Dust on a lens or a bond wire would kill an optical engine, so it gets a cap of its own inside the transceiver. Heights are from the carrier's deck, y from the circuit board's front edge, positive toward the rear. The cap is glued to the deck, to the board, whose face is 0.25 higher, and over two glass fibre arrays. These are 0.8 high and reach forward to y -6.5: one 4.4 wide at x 1.8, the other 2.6 wide at x -2.9. The transmit array ends at y -4.3. Lenses 0.6 high and bond wires lie behind, with the last wire landing at y 1.95. Ribs of the housing stand 12.2 apart, and its roof is 1.7 above the deck. There is no load beyond handling; 50,000 a year.

Height is short, so the wall has to be thin: I draw the cap from 0.15 stainless 304, blanked, drawn and trimmed in one stroke, then notched and deburred.

It is 11.8 wide and 1.4 high, which leaves 0.2 to the ribs and 0.3 to the roof. In length it runs from y -5.5, across the arrays, to y 2.5, behind the last bond. Outside radii of 0.9 at the corners and 0.45 round the top, six and three thicknesses, let a shallow cup draw without tearing.

Two notches in the front wall straddle the arrays with 0.1 for glue, and a 1.0 web remains between them. The rear part of the rim is cut 0.35 higher, to stand over the board with the same 0.1 glue line.

The part in OpenSCAD (millimetres):

```openscad
/*
Optics lid. A drawn cap, sealed all round by a line of glue: to the deck, over the fibre arrays, and to the board.

z 0 lies 2.0 below the deck, and y 0 lies 46.5 in front of the board's front edge.
*/

$fn = 96;
EPS = 0.01;

BODY_TOP = 4.5;
SEAM = BODY_TOP - 2.25;  // the board's upper face, level with the joint between the housing's shells
BOARD_Y = 46.5;
CHIP_T = 0.25;
GLUE = 0.1;
DECK = SEAM - CHIP_T;  // lasers and amplifier stand flush with the board, close to its edge, for short bonds
TX_X = 1.8;
RX_X = -2.9;
ARRAY_Y = 40.0;
TX_ARRAY = [4.4, 2.2];
RX_ARRAY_W = 2.6;
ARRAY_H = 0.8;
LID_W = 11.8;
LID_T = 0.15;
LID_R = 0.9;
LID_Y = [ARRAY_Y + 1, BOARD_Y + 2.5];
LID_TOP = DECK + 1.4;
LID_NOTCHES = [[TX_X, TX_ARRAY[0] + 2 * GLUE], [RX_X, RX_ARRAY_W + 2 * GLUE]];

// A block, w wide between ys, from z0 to z1.
module block(w, ys, z0, z1) {
    translate([-w / 2, ys[0], z0])
        cube([w, ys[1] - ys[0], z1 - z0]);
}

// An upright post of radius r from z0 to z1, its top edge rounded by f.
module corner_post(r, f, z0, z1) {
    rotate_extrude()
        polygon(concat(
            [[0, z0], [r, z0]],
            [for (a = [0 : 360 / $fn : 90]) [r - f + f * cos(a), z1 - f + f * sin(a)]],
            [[0, z1]]
        ));
}

module lid_form(inset, z0 = DECK) {
    // the corners' centres are the same for every inset
    hull()
        for (x = [-LID_W / 2 + LID_R, LID_W / 2 - LID_R], y = [LID_Y[0] + LID_R, LID_Y[1] - LID_R])
            translate([x, y, 0])
                corner_post(LID_R - inset, 3 * LID_T - inset, z0, LID_TOP - inset);
}

module notch(x, w) {
    translate([x, LID_Y[0] - EPS, DECK])
        rotate([-90, 0, 0])
            linear_extrude(LID_R + EPS)
                offset(r = GLUE) offset(delta = -GLUE)
                    square([w, 2 * (ARRAY_H + GLUE)], center = true);
}

module lid() {
    difference() {
        lid_form(0);
        lid_form(LID_T, DECK - EPS);
        block(LID_W + 1, [BOARD_Y - GLUE, LID_Y[1] + 1], DECK - EPS, SEAM + GLUE);
        for (n = LID_NOTCHES)
            notch(n[0], n[1]);
    }
}

lid();
```
